An intermediate shaft in a robot's roll drive carries a pinion between two bearings. Design the block that holds the lower bearing and supports the cap with the upper one. Datum: the shaft's axis, z = 0 on two milled pads of the casting.

- M5 threads in the pads at (0, ±42.5).
- Lower bearing 22 x 7 mm, its underside at z = -9. The cap sits at z = 23 and must be located exactly.
- A belt 20 mm wide runs from z = 0 to 20 toward -x, up to 14.4 mm from the middle line at x = -14. It pulls with 372 N.
- A wheel Ø58 turns on the same shaft below z = -11; its belt pulls 117 N roughly toward +x.
- The first belt is tensioned by moving the block 1.5 mm either way. Casting faces at x = -17.6, y = ±35 can be pushed against.
- The second is tensioned by pushing a motor plate, whose edge is at (25.6, 22, 2.4).
- Above z = 13.8 a brake stands behind the block. It comes forward to x = 8.9 at y = -24, and can be set 1.5 mm nearer.
- 800 a year.

Two bearings on one short shaft need seats in line, and a belt has to leave between them. I mill the block from 6061-T6, and cut the bearing's seat and the cap's dowel holes in one set-up. It is anodised with the seat masked.

A channel 36 mm wide runs through it along x, 3.6 mm clear of the belt on each side. Beside it stand two cheeks, 10 mm thick, which carry the cap on two dowels and two M4 screws. The upper bearing takes 372 × 15.5 / 31 + 117 × 10.5 / 31 = 226 N. Shared by the cheeks, that is under 4 MPa in each.

The wheel turns 1 mm below the block, so only a 1 mm lip holds the lower bearing's outer ring.

Two ears, 8 mm thick, have slots for the M5 screws, with 3 mm of travel. A jack screw in each pushes off the casting, and a third, in the block's rear face, pushes the motor plate.

CAD program (OpenSCAD, mm):

```openscad
// Bearing holder.

$fn = 96;
eps = 0.01;

HEAVY = 4.76;
PRESS = 0.02;
LEAD_IN = 0.5;
M4_PITCH = 0.7;
M5_CLEAR = 5.5;
DOWEL_D = 4;
DOWEL_DEPTH = 6;
THREAD = 9.5;

SLOT_TRAVEL = 3;
PAD_Z = -34;
HOLDER_SCREWS = [0, 42.5];
HOLDER_W = 28;
HOLDER_EAR = 15;
HOLDER_EAR_T = 8;
HOLDER_CHEEK = [18, 28];
HOLDER_BELLY = 25;
CHEEK_BACK = 4;
HOLDER_LIP = 19.5;
HOLDER_LEVELS = [-10, -3, 23];  // underside, the belt's channel and the cheeks' top, over the pads
BEARING_CAP_SCREWS = [-8.5, 23];
BEARING_CAP_DOWELS = [0, 23];
EAR_JACKS = [35, HOLDER_EAR_T / 2];  // y, z
PLATE_JACK = [22, HEAVY / 2];  // y, z
PLATE_JACK_THREAD = 16;
BEARING_SEAT = 22.01;
LOWER_BEARING_Z = -43;

inner = HOLDER_CHEEK[0];
outer = HOLDER_CHEEK[1];
bottom = HOLDER_LEVELS[0];
channel = HOLDER_LEVELS[1];
top = HOLDER_LEVELS[2];
seat_z = LOWER_BEARING_Z - PAD_Z;

function point(d) = d / 2 / tan(70);

// At the spot, and at its twin on the other side of the middle line, y = 0.
module both(spot, level = 0) {
    for (side = [1, -1])
        translate([spot[0], side * spot[1], level])
            children();
}

// A blind hole down from z = 0, with a narrower core hole below it.
module stepped(d, depth, core, deep) {
    rotate_extrude()
        polygon([
            [0, eps], [d / 2, eps], [d / 2, -depth],
            [core / 2, -depth], [core / 2, -deep], [0, -deep - point(core)]
        ]);
}

// A blind thread, in its deeper core hole.
module tapped(m, pitch, depth) {
    stepped(m, depth, m - pitch, depth + 2.5 * pitch);
}

// A blind reamed hole.
module dowelled(depth, d = DOWEL_D - PRESS) {
    stepped(d, depth, DOWEL_D - 0.2, depth + 0.7);
}

// A bore with its lead-in.
module seated(d, depth) {
    rotate_extrude()
        polygon([
            [0, eps], [d / 2 + LEAD_IN, eps], [d / 2 + LEAD_IN, 0],
            [d / 2, -LEAD_IN], [d / 2, -depth], [0, -depth]
        ]);
}

module rounded(size, r) {
    offset(r = r)
        offset(delta = -r)
            square(size, center = true);
}

module holder_outline() {
    // the inner corners between ears and cheeks
    offset(r = -4)
        offset(delta = 4) {
            rounded([HOLDER_W, 2 * outer], 2);
            rounded([HOLDER_EAR, 2 * (HOLDER_SCREWS[1] + 6)], 7);
        }
}

module holder_slot() {
    hull()
        for (x = [-1, 1] * SLOT_TRAVEL / 2)
            translate([x, 0, -eps])
                cylinder(d = M5_CLEAR, h = HOLDER_EAR_T + 2 * eps);
}

difference() {
    translate([0, 0, bottom])
        linear_extrude(top - bottom)
            holder_outline();

    // the belt's channel
    translate([-HOLDER_W, -inner, channel])
        cube([2 * HOLDER_W, 2 * inner, top - channel + eps]);

    // over the ears and behind the cheeks
    both([0, outer + HOLDER_W], HOLDER_EAR_T + top / 2)
        cube([2 * HOLDER_W, 2 * HOLDER_W, top], center = true);
    both([CHEEK_BACK + HOLDER_W, outer], HOLDER_EAR_T + top / 2)
        cube([2 * HOLDER_W, 2 * HOLDER_W, top], center = true);

    // under the ears, beside the belly
    both([0, HOLDER_BELLY + HOLDER_W], bottom)
        translate([-HOLDER_W, -HOLDER_W, -eps])
            cube([2 * HOLDER_W, 2 * HOLDER_W, -bottom + eps]);

    // bearing seat and its lip
    translate([0, 0, channel])
        seated(BEARING_SEAT, channel - seat_z);
    translate([0, 0, bottom - eps])
        cylinder(d = HOLDER_LIP, h = channel - bottom + eps);

    both(HOLDER_SCREWS)
        holder_slot();

    both(BEARING_CAP_SCREWS, top)
        tapped(4, M4_PITCH, THREAD);
    both(BEARING_CAP_DOWELS, top)
        dowelled(DOWEL_DEPTH);

    both([0, EAR_JACKS[0]], EAR_JACKS[1])
        rotate([0, 90, 0])
            cylinder(d = 4, h = HOLDER_EAR + 2 * eps, center = true);

    translate([HOLDER_W / 2, PLATE_JACK[0], PLATE_JACK[1]])
        rotate([0, 90, 0])
            tapped(4, M4_PITCH, PLATE_JACK_THREAD);
}
```
